The plain white base of our hospital robot needs a trim round its front, with two raised horizontal lines that break up its height. It is bonded to the base cover. Heights are from the floor, and other distances from the robot's centre.

The cover leans outward as it rises. Its half width is 231 mm at height 83 and 242 mm at height 183. The plan there has 24° arcs at front and sides, of radius 495 and 330, joined by corner arcs of radius 153 and 216.

Red markers end at height 77, and sensor holes begin at 198. Round wheel trims reach 68 mm ahead of the centre on both sides. When pushed in, the bumper's face is 254 mm ahead; the trim must stay behind it.

It is wiped daily with disinfectant and carries no load. Order quantity is 300 a year.

A large, thin, curved skin at 300 a year suits vacuum forming: one tool gives the wall and both lines. I use 2.5 mm ABS, painted white.

The trim runs from 83 to 183 mm high and follows the cover with a gap of 0.15 mm for the glue. It ends 72 mm ahead of the centre, 4 mm short of the wheel trims. That is still ahead of the base's widest line, so it lifts off the tool, and goes onto the cover, from the front.

The ribs are round, of radius 14 mm, with centres 4 mm under the skin. They stand 10 mm proud and narrow outward from the skin, for release. Toward the ends they dive into the wall, which avoids blunt rib ends. The upper one reaches 253.2 mm ahead, so the pushed-in bumper still leads it by 0.8 mm.

The part in CadQuery (millimetres):

```python
"""Fascia."""

import math
import cadquery as cq

BASE_R = 248
BASE_SHOULDER = 233
FOOT_HALF, FOOT_Z = 229, 62
FOOT_SQUARE, SIDE_ARC = 390, 12  # side radius less corner radius; half the angle of a side arc
FASCIA_Z, FASCIA_END, FASCIA_WALL, FASCIA_GAP = (83, 183), -72, 2.5, 0.15
RIB_Z, RIB_R, RIB_SUNK = (101, 166), 14, 4
RIB_TURN, RIB_END_R, RIB_RUN = 62, 30, 55  # the ribs run out instead of ending round


def sin(degrees):
    return math.sin(math.radians(degrees))


def cos(degrees):
    return math.cos(math.radians(degrees))


def polar(r, angle, centre=(0, 0)):
    return (centre[0] + r * cos(angle), centre[1] + r * sin(angle))


def corner_of(half, square):
    """Centre (on the diagonal) and radius of a corner arc of the base's plan."""
    return square * sin(SIDE_ARC), half - square * (1 - cos(SIDE_ARC) + sin(SIDE_ARC))


def base_at(z, out=0):
    """Half width and squareness of the base at a height."""
    up = (z - FOOT_Z) / (BASE_SHOULDER - FOOT_Z)
    return FOOT_HALF + (BASE_R - FOOT_HALF) * up + out, FOOT_SQUARE * (1 - up)


def base_point(angle, z, out=0):
    """The point of the base's front half that faces this many degrees to the left of straight ahead."""
    half, square = base_at(z, out)
    c, r = corner_of(half, square)
    if abs(angle) <= SIDE_ARC:
        return polar(r + square, angle - 90, (0, r + square - half))
    return polar(r, angle - 90, (math.copysign(c, angle), -c))


def outline(half, square, z=0):
    """The base's plan: four flat side arcs and four corner arcs."""
    c, r = corner_of(half, square)
    a, b = polar(r, SIDE_ARC, (c, c))
    m = c + r * cos(45)
    return (
        cq.Workplane("XY", origin=(0, 0, z))
        .moveTo(a, -b)
        .threePointArc((half, 0), (a, b))
        .threePointArc((m, m), (b, a))
        .threePointArc((0, half), (-b, a))
        .threePointArc((-m, m), (-a, b))
        .threePointArc((-half, 0), (-a, -b))
        .threePointArc((-m, -m), (-b, -a))
        .threePointArc((0, -half), (b, -a))
        .threePointArc((m, -m), (a, -b))
        .wire()
        .val()
    )


def rib(z, radius):
    """One rib of the fascia: it follows the wall, and dives into it at both ends."""
    front, side, corner, turn = [
        base_point(angle, z, FASCIA_GAP + FASCIA_WALL - RIB_SUNK) for angle in (0, SIDE_ARC, 45, RIB_TURN)
    ]
    centre = polar(-RIB_END_R, RIB_TURN - 90, turn)
    dive = [polar(RIB_END_R, angle - 90, centre) for angle in ((RIB_TURN + 87) / 2, 87)]
    left = [side, corner, turn, *dive, polar(RIB_RUN, 87, dive[-1])]
    right = [(-x, y) for x, y in left]
    path = (
        cq.Workplane("XY", origin=(0, 0, z))
        .moveTo(*right[5])
        .lineTo(*right[4])
        .threePointArc(right[3], right[2])
        .threePointArc(right[1], right[0])
        .threePointArc(front, left[0])
        .threePointArc(left[1], left[2])
        .threePointArc(left[3], left[4])
        .lineTo(*left[5])
        .wire()
    )
    start = cq.Plane(origin=(*right[5], z), xDir=(0, 0, 1), normal=(*polar(1, -87), 0))
    return cq.Workplane(start).circle(radius).sweep(path, transition="transformed")


def fascia_body(depth):
    """The fascia's skin, or a surface so far under it."""
    plans = [
        outline(*base_at(z, FASCIA_GAP + FASCIA_WALL - depth), z)
        for z in (FASCIA_Z[0] - 10, FASCIA_Z[1] + 10)
    ]
    body = cq.Workplane(obj=cq.Solid.makeLoft(plans, True))
    for z in RIB_Z:
        body = body.union(rib(z, RIB_R - depth))
    return body


front_half = cq.Workplane("XY", origin=(0, FASCIA_END - BASE_R / 2, FASCIA_Z[0])).box(
    3 * BASE_R, BASE_R, FASCIA_Z[1] - FASCIA_Z[0], centered=(True, True, False)
)
fascia = fascia_body(0).cut(fascia_body(FASCIA_WALL)).intersect(front_half)

result = fascia
```
